- Grips round blanks, 34 to 40 mm in diameter and at least 15 mm long, with two others like it at 120°.
- Datum: on the jaw's seat, in the middle of its cross slot; x outward. This point moves from radius 29 closed to 37 open.
- Jaw: seat 11 mm wide; cross slot 6 wide, 2.7 deep; M5 threads at x ±7.5, for 16 mm cap screws with 8.5 mm heads. Inward of x −12 the jaw rises 2.7 mm above the seat.
- Body: the finger's foot runs in a gap 12 mm wide.
- Tip: no more than 60 mm above the seat.
- Load: 440 N outward, 40 mm above the seat.
- It rides on a robot, so grams count; dry chips and oil mist.
- 1,800 a year.

Low mass and modest load point to 7075-T6, milled and anodised. An 11 mm thickness matches the seat and leaves 0.5 mm each side in the gap.

The gripping face stands at x −14, so it travels from radius 23 to 15 and covers the blanks with room to enter. Its foot is cut back 2.3 mm to clear the jaw's raised part. A tongue 5.94 mm wide takes the radial force.

The finger is 48 mm long, and its back slopes away above 15 mm, where bending falls off. The weakest section is about 20 mm up, where the slope opens the outer screw's bore: 440 × 20 = 8,800 N mm over some 500 mm³ is 18 MPa.

Screw heads sit 10 mm above the seat, leaving 6 mm of thread in the jaw. The inner counterbore is held to 9 mm, which keeps 2 mm behind the gripping face. That wall is the weak spot on very short work.

The model, in CadQuery:

```python
"""Finger."""

import cadquery as cq

EDGE = 0.4
PLAY = 0.06  # between the tongue and the jaw's cross slot, before anodising
CLEARANCE = {2.5: 2.9, 3: 3.4, 4: 4.5, 5: 5.5, 6: 6.6}
KEY_W = 6
FINGER_SCREW = 5
FINGER_SCREW_PITCH = 15
FINGER_L, FINGER_T = 48, 11
GRIP_X, BACK_X, TIP_X, KNEE_Z = -14, 15, -6, 15
BEVEL, HEEL_H = 2.3, 6
TONGUE_W, TONGUE_H = KEY_W - PLAY, 2.5
OUTER_BORE_D = 9.5
INNER_BORE_D = 9  # leaves 2 behind the gripping face and 1 at each side
FINGER_BORES = ((-FINGER_SCREW_PITCH / 2, INNER_BORE_D), (FINGER_SCREW_PITCH / 2, OUTER_BORE_D))
FINGER_BORE_Z = 10


def finger_plan():
    """The finger's corners, with bevels beside its gripping face and broken edges behind."""
    half = FINGER_T / 2
    side = [(BACK_X, half - EDGE), (BACK_X - EDGE, half), (GRIP_X + BEVEL, half), (GRIP_X, half - BEVEL)]
    return side + [(x, -y) for x, y in reversed(side)]


finger = cq.Workplane("XY").polyline(finger_plan()).close().extrude(FINGER_L)

# Sloping back, and the heel that clears the jaw's crest
back = (
    cq.Workplane("XZ")
    .polyline([(BACK_X, KNEE_Z), (BACK_X, FINGER_L), (TIP_X, FINGER_L)])
    .close()
    .extrude(FINGER_T, both=True)
)
heel = (
    cq.Workplane("XZ", origin=(GRIP_X, 0, 0))
    .rect(BEVEL, HEEL_H, centered=False)
    .extrude(FINGER_T, both=True)
)
finger = finger.cut(back).cut(heel)

# Broken edges along the slope
slope = cq.Plane(
    origin=(BACK_X, 0, KNEE_Z),
    xDir=(0, 1, 0),
    normal=(TIP_X - BACK_X, 0, FINGER_L - KNEE_Z),
)
finger = finger.cut(
    cq.Workplane(slope)
    .pushPoints([(-FINGER_T / 2, 0), (FINGER_T / 2, 0)])
    .polygon(4, 2 * EDGE)
    .extrude(FINGER_L, both=True)
)

tongue = (
    cq.Workplane("XY")
    .box(TONGUE_W, FINGER_T, TONGUE_H)
    .translate((0, 0, -TONGUE_H / 2))
    .faces("<Z")
    .edges("|Y")
    .chamfer(EDGE)
)
finger = finger.union(tongue)

for x, bore in FINGER_BORES:
    finger = (
        finger.copyWorkplane(cq.Workplane("XY", origin=(0, 0, FINGER_L)))
        .pushPoints([(x, 0)])
        .cboreHole(CLEARANCE[FINGER_SCREW], bore, FINGER_L - FINGER_BORE_Z)
    )

result = finger
```
